A series-wound mains motor for a dust-extractor blower needs a core that carries its 50 Hz field round a 48 mm armature with a 37 mm long stack. Measured from the shaft axis, with the two poles on Y, it takes a coil of 132 turns of 0.8 mm wire on each pole, two 4.2 mm through-bolts at X = ±31 mm that clamp it between the end brackets, and two 3.94 mm bracket pegs at (31.5, 27.5) and (-31.5, -27.5) mm that must set the air gap without shimming. One end enters a round collar of 90.68 mm bore, cooling air has to leave between core and collar, and we build 200,000 motors a year with one core each.

Solid iron would heat up in an alternating field, so the core is 74 stamped sheets of 0.5 mm electrical steel, interlocked to 37 mm. A 49 mm bore leaves a 0.5 mm air gap. Each pole spans 120° of it and narrows to about 28 mm near the root, which makes room for the coil: 132 x 0.503 = 66 mm² of copper in a slot of about 146 mm².

The yoke is 8 mm deep. A 4.5 mm bolt hole alone would leave only 3.5 mm of iron there, so the yoke swells to a 5 mm radius round each bolt. That restores 6 mm and still clears the armature by 2 mm.

The rounded corners measure 90.6 mm across and fit the collar. Flats 73 mm apart open gaps of up to 8.8 mm for the cooling air. The 4 mm peg holes have 0.06 mm of play, little beside the air gap. On two flats a groove deepens the gap by 2.8 mm.

The part in build123d (millimetres):

```python
"""Stator core."""

from build123d import *

STACK, STATOR_FLAT, STATOR_R = 37, 36.5, 45.3
GROOVE_TOP, GROOVE_FLOOR, GROOVE_DEEP = 10, 6.6, 2.8
NICK_AT = 38
ARMATURE_R, AIR_GAP = 24, 0.5
FIELD_SLOT, POLE_TIP = [(28.5, 13), (28.5, 28.5, 11), (11.6, 28.5, 2.5), (22.5, 13)], (20.6, 11.9)
BOLT_X = 31
BOLT_HOLE = 4.5
YOKE_BOSS = 5
PEG_X = 31.5
PEG_Y = 27.5
PEG_HOLE = 4


def both_sides(corners):
    """Half an outline and its mirror image across X."""
    return corners + [(x, -y, *radius) for x, y, *radius in reversed(corners)]


def rounded_line(corners, close):
    """A line through corners (x, y) or (x, y, radius)."""
    wire = Wire.make_polygon([c[:2] for c in corners], close=close)
    with BuildLine() as line:
        add(wire)
        for x, y, radius in (c for c in corners if len(c) == 3):
            fillet(line.vertices().sort_by_distance((x, y))[0], radius)
    return line.wire()


def outline(corners):
    face = Face(rounded_line(corners, True))
    return face if face.normal_at().Z > 0 else Face(rounded_line(corners[::-1], True))


with BuildPart() as core:
    with BuildSketch():
        Circle(STATOR_R)
        Rectangle(2 * STATOR_FLAT, 2 * STATOR_FLAT, mode=Mode.INTERSECT)
        Circle(ARMATURE_R + AIR_GAP, mode=Mode.SUBTRACT)
        with PolarLocations(0, 2):
            add(outline(both_sides(FIELD_SLOT[1:] + [POLE_TIP])), mode=Mode.SUBTRACT)
            floor = STATOR_FLAT - GROOVE_DEEP
            add(outline([(GROOVE_TOP, STATOR_FLAT), (-GROOVE_TOP, STATOR_FLAT), (-GROOVE_FLOOR, floor), (GROOVE_FLOOR, floor)]), mode=Mode.SUBTRACT)
        for at in (NICK_AT, -NICK_AT):
            with PolarLocations(STATOR_R, 4, at):
                Circle(0.5, mode=Mode.SUBTRACT)
        with PolarLocations(BOLT_X, 2):
            Circle(YOKE_BOSS)
            Circle(BOLT_HOLE / 2, mode=Mode.SUBTRACT)
        with Locations((PEG_X, PEG_Y), (-PEG_X, -PEG_Y)):
            Circle(PEG_HOLE / 2, mode=Mode.SUBTRACT)
    extrude(amount=STACK)

result = core.part
```
